A toothed belt turns the input of a hollow reducer in a robot's wrist, while a second, separate shaft runs through the middle. This pulley joins belt and reducer, and steadies that shaft. Heights are from the reducer's input face.

- Input: 34 across, bore 21, six M3 threads, 7 deep, on a 27.5 circle.
- Belt: round-tooth, 3 mm pitch, 9 wide, its middle 13 up. The motor's pulley has 44 teeth, and flanges 11 apart; this one needs 52.
- The shaft is 8 mm. Its ball bearing, 8 x 16 x 5, sits from 13 to 18 up and must come out for service.
- Another pulley, on the shaft, begins 20.5 up.
- Torque 1.4 N m peak, 5,100 rpm.
- Dry, 5 to 45 °C. 600 a year.

At 5,100 rpm every gram here is flywheel that the motor must speed up, and the torque is small. So I use aluminium, turned in one piece, with the 52 grooves milled.

The toothed rim is 48.9 across and 12 wide, from 7 to 19 up. It has no flanges, because those on the motor's pulley guide the belt. But they leave it 1 mm of play each way, so it can run from 7.5 to 18.5 up. A rim 9.6 wide, from 8.4 to 18 up, would just cover the belt in its middle place, and let it hang 0.9 mm over the lower edge or 0.5 mm over the upper one. This one reaches 0.5 mm past the belt at either end of its play, and the next pulley is still 1.5 mm away. Below it a 36 mm hub stands on the input face, and a spigot of 20.96, 3 long, centres it in the reducer's bore.

Six M3 x 20 screws go right through, with their heads in counterbores 4.5 deep, clear of the next pulley. They reach 5.5 mm into the threads. The 13 mm bore clears the shaft. The bearing lies 1 mm below the rim's face. Its seat is 16.06 wide, room for a retaining compound that a puller can part; a press fit would strain so small a bearing.

The part in FreeCAD (millimetres):

```python
"""Axis 5 pulley. Screwed to the wave generator; it carries the bearing of the pivot shaft."""

import math
import FreeCAD as App
import Part
from FreeCAD import Vector

SLIP = 0.04  # a spigot is this much under its bore
BOND = 0.06  # room for retaining compound round a bearing's ring
CLEAR = {2.5: 2.9, 3: 3.4, 4: 4.5, 5: 5.5, 6: 6.6, 8: 9, 16: 18}
SPOT_FACE = {2.5: 5, 3: 6, 4: 7.5, 5: 10, 6: 11, 8: 14.5, 16: 32}


def polar(r, angles):
    return [(r * math.cos(math.radians(a)), r * math.sin(math.radians(a))) for a in angles]


def circle_of(pcd, count, start=0):
    return polar(pcd / 2, [start + 360 * k / count for k in range(count)])


WAVE_IN = 119.5
WAVE_BORE = 21
PULLEY_5_TEETH = 52
BELT_PITCH = 3


def pitch_radius(teeth):
    return teeth * BELT_PITCH / (2 * math.pi)


def pulley_d(teeth):
    return 2 * pitch_radius(teeth) - 0.76


PULLEY_END = 137.5  # where the bearing ends; the rim goes on past it
PIVOT_BEARING = (8, 16, 5)


def rod(spot, d, start, end):
    return Part.makeCylinder(d / 2, end - start, Vector(*spot, start))


def rods(spots, d, start, end):
    return [rod(s, d, start, end) for s in spots]


def mouth(d, face, c=0.5):
    """The lead-in of a bore that goes in from a face."""
    return Part.makeCone((d - 1) / 2, (d + 2 * c + 1) / 2, c + 1, Vector(0, 0, face - c - 0.5))


GROOVE_D, GROOVE_DEEP = 2, 1.3  # round-tooth belt, 3 mm pitch


def groove_r(teeth):
    return pulley_d(teeth) / 2 - GROOVE_DEEP + GROOVE_D / 2


def pulley_outline(teeth, z):
    outer, centre, r = pulley_d(teeth) / 2, groove_r(teeth), GROOVE_D / 2
    lip = math.sqrt(outer**2 - r**2)
    step = 2 * math.pi / teeth

    def at(u, v, k):
        c, s = math.cos(k * step), math.sin(k * step)
        return Vector(u * c - v * s, u * s + v * c, z)

    edges = []
    for k in range(teeth):
        after = (k + 1) % teeth
        edges += [
            Part.LineSegment(at(lip, -r, k), at(centre, -r, k)).toShape(),
            Part.Arc(at(centre, -r, k), at(centre - r, 0, k), at(centre, r, k)).toShape(),
            Part.LineSegment(at(centre, r, k), at(lip, r, k)).toShape(),
            Part.Arc(at(lip, r, k), at(outer, 0, k + 0.5), at(lip, -r, after)).toShape(),
        ]
    return Part.Face(Part.Wire(edges))


PULLEY_HUB, PULLEY_SPIGOT, PULLEY_FACE, PULLEY_BORE = 36, 3, 12, 13  # the face covers the belt wherever the motor pulley's flanges let it run
PULLEY_OVER = 1  # the rim stands this far past the bearing

long, (_, outside, wide) = PULLEY_END + PULLEY_OVER - WAVE_IN, PIVOT_BEARING
spots = circle_of(27.5, 6)
seat = PULLEY_END - 3.5 - WAVE_IN  # the screws' heads bear on it

rim = pulley_outline(PULLEY_5_TEETH, long - PULLEY_FACE).extrude(Vector(0, 0, PULLEY_FACE))
profile = [
    (0, -PULLEY_SPIGOT),
    (WAVE_BORE - 1, -PULLEY_SPIGOT),
    (WAVE_BORE - SLIP, 0.5 - PULLEY_SPIGOT),
    (WAVE_BORE - SLIP, 0),
    (PULLEY_HUB, 0),
    (PULLEY_HUB, long - PULLEY_FACE),
    (0, long - PULLEY_FACE),
]
points = [Vector(d / 2, 0, z) for d, z in profile]
hub = Part.Face(Part.makePolygon(points + points[:1])).revolve(Vector(0, 0, 0), Vector(0, 0, 1), 360)
pulley = rim.fuse(hub).removeSplitter()

bores = [
    rod((0, 0), PULLEY_BORE, -PULLEY_SPIGOT, long),
    rod((0, 0), outside + BOND, long - PULLEY_OVER - wide, long),
    mouth(outside, long, 0.3),
]
for tool in bores + rods(spots, CLEAR[3], 0, long) + rods(spots, SPOT_FACE[3], seat, long):
    pulley = pulley.cut(tool)

result = pulley.removeSplitter()
Part.show(result)
```
